A farm drone of 50 kg stands on two level aluminium skids, 25 mm in diameter. Each end of a skid needs a soft foot that cushions landings on tracks and field banks and keeps the metal off the ground.

From the skid's end inward, 209 mm of tube are free, up to a leg fitting of 33 mm diameter that must not touch flat ground. A plug with a 25 mm head closes the end. A hard landing brings about 245 N on each foot. The skid's axis may stand up to 25 mm above the ground. The foot must not slide off in wet mud, and a farmer should be able to replace it by hand. With four feet to a machine, we buy or make 120 a year.

A plain foam tube with a tight bore does the whole job, so I have bought tube sawn to length. It needs no tool, and a worn foot is replaced with a cut from the same stock.

The outside is 46 mm before the foot is fitted, which puts the skid's axis at least 23 mm up. The leg fitting's radius is 16.5 mm, so it clears flat ground by at least 6.5 mm before the foam squashes. How much of that a hard landing uses depends on the foam's grade, and has to be tried.

The wall is 12 mm, so the bore is 22 mm. It stretches by 3 mm over the tube and grips without glue, and soapy water helps it on by hand. Nothing else holds the foot, as the plug's head is no wider than the tube. A bore of 24.4 mm would stretch by only 0.6 mm, and the bore of foam tube can vary by as much, so that foot might slide off in wet mud. The stretch swells the outside to 47.5 mm at most, which puts the axis 23.8 mm up, still under 25 mm. The grip in wet mud has to be tried too. The length of 195 mm uses most of the free tube, to spread the load on soft ground, and leaves 14 mm before the fitting.

The part in build123d (millimetres):

```python
"""Skid sleeve."""

from build123d import *

FOAM_D, FOAM_WALL, FOAM_L = 46, 12, 195  # the bore of 22 stretches over the 25 mm skid, and grips it
ADD = Mode.ADD
CUT = Mode.SUBTRACT
X, Y, Z = Vector(1, 0, 0), Vector(0, 1, 0), Vector(0, 0, 1)
PLANES = {"x": (Plane.YZ, X), "y": (Plane.XZ, Y), "z": (Plane.XY, Z)}


def prism(axis, sketch, span, mode=ADD):
    """Extrudes a sketch along an axis; it is drawn in (y, z), (x, z) or (x, y)."""
    plane, way = PLANES[axis]
    add(extrude(Pos(way * min(span)) * (plane * sketch), abs(span[1] - span[0]), dir=way, mode=Mode.PRIVATE), mode=mode)


def rods(axis, centres, d, span, mode=ADD):
    """Round pads along an axis, or holes."""
    with BuildSketch() as sketch:
        with Locations(*centres):
            Circle(d / 2)
    prism(axis, sketch.sketch, span, mode)


def holes(axis, centres, d, span):
    rods(axis, centres, d, span, CUT)


THROUGH = (-400, 400)
d = FOAM_D
wall = FOAM_WALL
length = FOAM_L
cross_holes = ()

with BuildPart() as tube:
    with BuildSketch():
        Circle(d / 2)
        Circle(d / 2 - wall, mode=CUT)
    extrude(amount=length)
    if cross_holes:
        holes("y", [(0, z) for z in cross_holes], 4.2, THROUGH)

result = tube.part
```
